Two equipment cabinets stand on the steel deck of a moving trainer. Each needs a pair of supports, so we use eight a year.

A cabinet is 450 wide, 720 long and 1,800 high, and weighs up to 150 kg. Its steel floor has holes for M6 screws, 300 apart across and 600 apart along, centred. The screws go in from inside the cabinet; nobody can reach below it afterwards.

Cables come up through the deck between the two supports. Some turn forward there, toward a 50 mm grommet whose centre is 97 mm above the deck, and need a free way under the cabinet.

Allow for a sideways jolt of 0.5 g, with the cabinet's centre of mass 900 mm up.

Height comes first: the grommet's top is at 97 + 25 = 122 mm. A section 150 high leaves 28 mm above it.

I saw a 100 x 150 x 6 box section in S235 to the cabinet's full 720 mm. It welds to the deck and needs no forming. With two of them 300 apart, the cables keep a lane of 200 mm.

Since nobody can hold a nut below, the top wall is tapped M6 at two places, 600 apart. Its 6 mm give six turns of thread.

The jolt makes 150 x 9.81 x 0.5 x 0.9 = 660 Nm, which lifts one side with 2.2 kN. Half the weight, 0.74 kN, holds it down. That leaves about 0.74 kN for each of two screws, which is little for an M6. The threads are masked when the deck is painted.

CAD program (CadQuery, mm):

```python
"""Plinth. It runs along Z from one end, with +Y up; the origin is in the middle of the section, so the deck lies at y = -75."""

import cadquery as cq

SIDES = (1, -1)
CABINET = (450, 720, 1800)
PLINTH_W = 100
PLINTH_H = 150
PLINTH_WALL = 6
PLINTH_SCREWS = 600
PLINTH_THREAD = 6       # M6, tapped through the top wall

bore = (
    cq.Workplane("XY")
    .rect(PLINTH_W - 2 * PLINTH_WALL, PLINTH_H - 2 * PLINTH_WALL)
    .extrude(CABINET[1])
    .edges("|Z")
    .fillet(PLINTH_WALL)
)

screw_holes = (
    cq.Workplane("XZ", origin=(0, PLINTH_H / 2, CABINET[1] / 2))
    .pushPoints([(0, side * PLINTH_SCREWS / 2) for side in SIDES])
    .circle(PLINTH_THREAD / 2)
    .extrude(2 * PLINTH_WALL)
)

result = (
    cq.Workplane("XY")
    .rect(PLINTH_W, PLINTH_H)
    .extrude(CABINET[1])
    .edges("|Z")
    .fillet(2 * PLINTH_WALL)
    .cut(bore)
    .cut(screw_holes)
)
```
